An underwater ring lamp needs a front that holds its glass and lets six beams out; 200 a year. The lamp's body is a ring of 90 mm inside and 150 mm outside, with M2 threads every 30 degrees on a 145 mm circle and every 60 degrees on a 95 mm circle, both from 0 degrees. A glass ring, 100 x 140 mm and 1.9 to 2.0 mm thick, lies on two O-rings of 1.5 mm cord in grooves 1.15 mm deep in the body, at mean radii of 51.2 and 68.8 mm, over 13 mm lenses on a 120 mm circle, every 60 degrees from 30. Gas inside pushes outward with up to 1.1 bar, water inward with 1 bar, and the front may scrape along a pipe.

The glass must be pressed on its seals by a known amount, however hard the screws are turned. I sink its seat 2.05 mm into the cover and let the cover land on the lamp's body beside it, metal to metal. The cord is then squeezed by 13 to 20 %, depending on the glass.

The gas pushes with 0.11 x 6,640 = 730 N, or 41 N for each of the 18 screws, so M2 is ample even with the push of the squeezed cords on top. They are countersunk to leave nothing that catches in a pipe. They stand in the 4.85 mm lands on both sides of the glass, outside the seals.

The cover is 4 mm thick, which leaves 1.95 mm over the glass. It is milled from 6061 plate from both faces, tumbled and anodised. The light holes match the lenses at 13 mm, and their edges are bevelled by 1.2 mm so that they cut less from the beams.

The part in CadQuery (millimetres):

```python
"""Lamp cover."""

from math import cos, radians, sin
import cadquery as cq

CLEAR = {2: 2.4, 2.5: 2.9, 3: 3.4, 4: 4.5, 5: 5.5}
SINK = {2: 4.48, 2.5: 5.6, 3: 6.72, 4: 8.96, 5: 11.2}  # heads to ISO 10642


def polar(r, angle):
    return r * cos(radians(angle)), r * sin(radians(angle))


def circle_of(r, count, start=0):
    return [polar(r, start + 360 * k / count) for k in range(count)]


LAMP_R = (45, 75)
LAMP_COVER_T = 4
GLASS_R = (50, 70)
GLASS_SEAT = (0.15, 2.05)
LENS_R = 60
LENS_D = 13
LENS_BEVEL = 1.2
LENSES = circle_of(LENS_R, 6, 90)
LAMP_COVER_SCREWS = circle_of(72.5, 12) + circle_of(47.5, 6)

GLASS_SEAT_R = (GLASS_R[0] - GLASS_SEAT[0], GLASS_R[1] + GLASS_SEAT[0])

# the seat of the glass
seat = cq.Workplane("XY").circle(GLASS_SEAT_R[1]).circle(GLASS_SEAT_R[0]).extrude(GLASS_SEAT[1])

cover = (
    cq.Workplane("XY")
    .circle(LAMP_R[1])
    .circle(LAMP_R[0])
    .extrude(LAMP_COVER_T)
    .cut(seat)
    .faces(">Z")
    .workplane(origin=(0, 0, LAMP_COVER_T))
    .pushPoints(LENSES)
    .cskHole(LENS_D, LENS_D + 2 * LENS_BEVEL, 90)
    .faces(">Z")
    .workplane(origin=(0, 0, LAMP_COVER_T))
    .pushPoints(LAMP_COVER_SCREWS)
    .cskHole(CLEAR[2], SINK[2], 90)
)

result = cover
```
